When a robot's lifting shaft is driven too high, something on the shaft must stop it through a rubber bumper.

Heights are from the shaft's lower end.
- Shaft: hollow steel, Ø25 h7, with ball tracks from 56 up. It must not be drilled or marked.
- Bumper: Ø44 × 5, its underside at 66, resting on this part.
- Tools clamp on the shaft up to 45.
- In an overrun the part's upper end enters a fixed recess of Ø47.5 by 2 mm, while turning.
- It must hold against 1,080 N along the shaft.
- Removable with a hand key from the side, as the shaft is drawn out for service.
- Nothing may stick out that catches a hose.
- 400 a year.

Since the shaft can't be drilled, the ring has to hold by friction. I slit it on one side and draw it shut with an M4 cap screw of class 12.9; one of class 8.8 would give only about 4 kN. At 5 kN of screw tension and a friction of 0.12, 2 × 0.12 × 5,000 = 1,200 N, without counting the screw's leverage. That covers the lift's push; the blow of a full-speed overrun is still to be tested.

Ø46 backs the whole bumper and leaves 0.75 mm all round in the recess. A 12 mm thickness gives the screw's Ø7.5 counterbore 2.25 mm of metal on each side, and the head sinks below the outline.

The bore is 25.02, so the ring slides on easily and needs little closing. The slit is 1.5 mm wide. The screw sits 16.5 from the axis, close to the bore.

C45 is turned, slit and drilled, then blackened. Its threads stand repeated tightening, and the turned edges are chamfered 0.5 mm.

CAD program (build123d, mm):

```python
"""Stop collar. z = 0 is its underside, 54 above the shaft's lower end."""

import math
from build123d import *

FIT = 0.02
LEAD_IN = 0.5
CLEAR = {3: 3.4, 4: 4.5, 5: 5.5, 6: 6.6, 12: 13}
SHAFT_D = 25
COLLAR_D = 46
COLLAR_T = 12
COLLAR_SCREW_R = 16.5
COLLAR_SLIT = 1.5
COLLAR_SEAT = 6.5
COLLAR_SEAT_D = 7.5
UP = (Align.CENTER, Align.CENTER, Align.MIN)


def turned(profile, centre=(0, 0), mode=Mode.ADD):
    """Revolves (radius, z) points about an upright axis."""
    with BuildSketch(Plane.XZ) as section:
        Polygon(*profile, align=None)
    add(Pos(*centre) * revolve(section.sketch, Axis.Z, mode=Mode.PRIVATE), mode=mode)


def chamfered(points, at):
    """A profile with a lead-in at the corners of these numbers."""
    out = []
    for k, point in enumerate(points):
        for other in (points[k - 1], points[(k + 1) % len(points)]) if k in at else (None,):
            f = LEAD_IN / math.dist(point, other) if other else 0
            out.append(tuple(p + (o - p) * f for p, o in zip(point, other or point)))
    return out


def collar_profile(hole, thickness):
    return chamfered([(hole / 2, 0), (COLLAR_D / 2, 0), (COLLAR_D / 2, thickness), (hole / 2, thickness)], range(4))


hole = SHAFT_D + FIT
thickness = COLLAR_T

with BuildPart() as collar:
    turned(collar_profile(hole, thickness))
    Box(COLLAR_D, COLLAR_SLIT, 3 * thickness, align=(Align.MIN, Align.CENTER, Align.CENTER), mode=Mode.SUBTRACT)
    with Locations(Pos(COLLAR_SCREW_R, 0, thickness / 2) * Rot(-90, 0, 0)):
        Cylinder(2, COLLAR_D, mode=Mode.SUBTRACT)
        Cylinder(CLEAR[4] / 2, COLLAR_D, align=UP, mode=Mode.SUBTRACT)
        with Locations((0, 0, COLLAR_SEAT)):
            Cylinder(COLLAR_SEAT_D / 2, COLLAR_D, align=UP, mode=Mode.SUBTRACT)

result = collar.part
```
